- Rear housing of a chain hoist: keeps the gears' grease in and dust out, and carries the shafts' rear bearings.
- It closes on a flat plate, 203 x 182 mm with bowed sides. Positions from the shaft axis, seen from the front.
- M8 screws at (±82, ±72), flange 17.8 across. Dowels, 6 mm, stand 4 mm out of the plate at (45, 74) and (-30, -74).
- Two gears, 83.4 across, turn about (±46, 0).
- A 132 x 40 mm bearing plate is joined to the inside, its back 54 mm from the flat plate.
- A loose hook pin, 14 across, ends just inside the plate at (-30.6, 57). The cover has to keep it in.
- On overload the shafts push the bearing plate up on one side and down on the other: 3.3 kN x 92 mm = 300 N m.
- One person lifts the hoist, so weight counts. 4,000 a year.

A box drawn from one sheet is tight, light and stiff against twisting. The 300 N m shear its walls by only 300,000 / (2 x 181 x 106 x 2) = 3.9 MPa, so 2 mm of DC01 is ample. This steel draws well, and the 54 mm of inside depth are reached in two draws.

The box is 183 x 108 mm outside. Its width leaves the gears 1.8 mm at each end. Its height leaves the screw heads a flat seat, and flat flange over the top 5 mm of the hook pin, which therefore can't slide out.

The flange follows the plate's whole outline. Its screw holes are 9 mm and would let the bearings shift by half a millimetre. Two 6.1 mm dowel holes place the cover instead. They are made after the bearing plate is welded in, measured from its seats, so that welding can't spoil the gears' centres.

The bends have inside radii of 5 mm or more, over twice the thickness.

The model, in CadQuery:

```python
"""Gear cover."""

import cadquery as cq

BODY_W, BODY_H, BODY_DEPTH, CAP_FRONT, BODY_CORNER, BODY_R = 203, 182, 194, 111, (97, 87.5), 8
PLATE_IN, PLATE_T = 21, 6  # the plates stand this far from the load chain's plane
PLATE_OUT = PLATE_IN + PLATE_T
STAY_X = 82
STAY_Y = 72
STAYS = [(x, y) for x in (STAY_X, -STAY_X) for y in (STAY_Y, -STAY_Y)]
SCREW_HOLE = 9
DOWEL_D = 6
DOWELS = [(45, 74), (-30, -74)]
CASE_W, CASE_H, CASE_CORNER, CASE_T, CASE_R = 183, 108, 14, 2, 6
CASE_FLOOR = CAP_FRONT - BODY_DEPTH + CASE_T


def body_outline():
    """The body's square with bowed sides."""
    x, y = BODY_CORNER
    return (
        cq.Workplane("XY")
        .moveTo(x, -y)
        .threePointArc((BODY_W / 2, 0), (x, y))
        .threePointArc((0, BODY_H / 2), (-x, y))
        .threePointArc((-BODY_W / 2, 0), (-x, -y))
        .threePointArc((0, -BODY_H / 2), (x, -y))
        .close()
    )


def gear_case_form(inset):
    """The drawn box of the gear cover on a slab, seen from the back: its outside, or inset, its inside."""
    depth = -CASE_FLOOR - PLATE_OUT
    top = CASE_T - inset
    slab = cq.Workplane("XY", origin=(0, 0, top)).rect(BODY_W + 60, BODY_H + 60).extrude(-20)
    case = (
        cq.Workplane("XY")
        .rect(CASE_W - 2 * inset, CASE_H - 2 * inset)
        .extrude(depth + CASE_T - inset)
        .edges("|Z")
        .fillet(CASE_CORNER - inset)
        .faces(">Z")
        .edges()
        .fillet(CASE_R + CASE_T - inset)
    )
    # the foot of the box, where it meets the slab
    foot = cq.selectors.BoxSelector(
        (-CASE_W / 2 - 1, -CASE_H / 2 - 1, top - 0.1),
        (CASE_W / 2 + 1, CASE_H / 2 + 1, top + 0.1),
        boundingbox=True,
    )
    return slab.union(case).edges(foot).fillet(CASE_R - 1 + inset)


body = body_outline().extrude(-CASE_FLOOR).edges("|Z").fillet(BODY_R)
cover = gear_case_form(0).cut(gear_case_form(CASE_T)).intersect(body)
for places, d in ((STAYS, SCREW_HOLE), ([(-x, y) for x, y in DOWELS], DOWEL_D + 0.1)):
    holes = cq.Workplane("XY").pushPoints(places).circle(d / 2).extrude(2 * CASE_T, both=True)
    cover = cover.cut(holes)

result = cover
```
